- A machine housing is closed by a heavy removable plate, 19 mm thick. This part gives that plate its upper fixing.
- Datum: underside of the housing's roof, at mid-width.
- Two M12 x 35 screws come in horizontally, 140 mm left and right of the middle and 36 mm below the roof.
- The plate must seat 19 mm inside the housing's outer edge, to finish flush.
- Clear width between the housing's upright members: 756 mm.
- A 130 mm round sleeve passes below, its top 116 mm under the roof.
- Dowels elsewhere take the sideways forces. Clamps borne in the plate push it outward, with up to 34 kN at the sleeve and, in one of the machine's two housings, up to 20 kN more lower down. These two screws and eight at the plate's sides hold it against that.
- The plate comes off for service.
- 120 a year.

What matters here is thread that holds the plate and survives repeated removal, and a flat seat. S235 flat bar of 63.5 x 25.4 mm gives both: the M12 threads run through 25.4 mm, of which the screws use 35 - 19 = 16 mm, 1.3 diameters, and the wide face meets the plate. Even if these two screws took all 54 kN, each would carry 27 kN, well under the 40 kN or so to which an M12 of class 8.8 is tightened, and 16 mm of thread in S235 is stronger than the screw.

The bar is sawn to 756 mm to fill the gap between the uprights, and welded to the roof along its back. The plate's edge comes within 2 mm of the roof, so a seam in front would hold it off its seat. It hangs 63.5 mm down, well clear of the sleeve. The screws sit 4 mm below its middle, so there is ample metal on both sides of them.

I tap the two holes after the housing is welded. Drilled beforehand, they would move with the seams and miss the plate's holes.

CAD program (FreeCAD, mm):

```python
"""Top strip. The origin is the bar's middle; y points up, with the roof's underside at y = 31.75, and z points out to the plate."""

import FreeCAD as App
import Part
from FreeCAD import Vector

P16 = 15.88
P19 = 19.05
HOUSING_W = 915
HOUSING_TOP = 1110
CEILING_Z = HOUSING_TOP - P19
ROOM_W = HOUSING_W - 2 * P16
STRIP_W = 63.5
STRIP_T = 25.4
TOP_SCREWS = (140, 1055)


def row(pitch, count):
    return [pitch * (k - (count - 1) / 2) for k in range(count)]


def drill(part, d, depth, places):
    """Holes in the part, from each place down its z axis."""
    holes = [Part.makeCylinder(d / 2, depth, Vector(*p), Vector(0, 0, -1)) for p in places]
    return part.cut(holes)


length = ROOM_W - 2 * STRIP_W
across = TOP_SCREWS[1] - CEILING_Z + STRIP_W / 2
screws = row(2 * TOP_SCREWS[0], 2)

strip = Part.makeBox(length, STRIP_W, STRIP_T, Vector(-length / 2, -STRIP_W / 2, -STRIP_T / 2))
strip = drill(strip, 12, STRIP_T, [(x, across, STRIP_T / 2) for x in screws])

result = strip
Part.show(result)
```
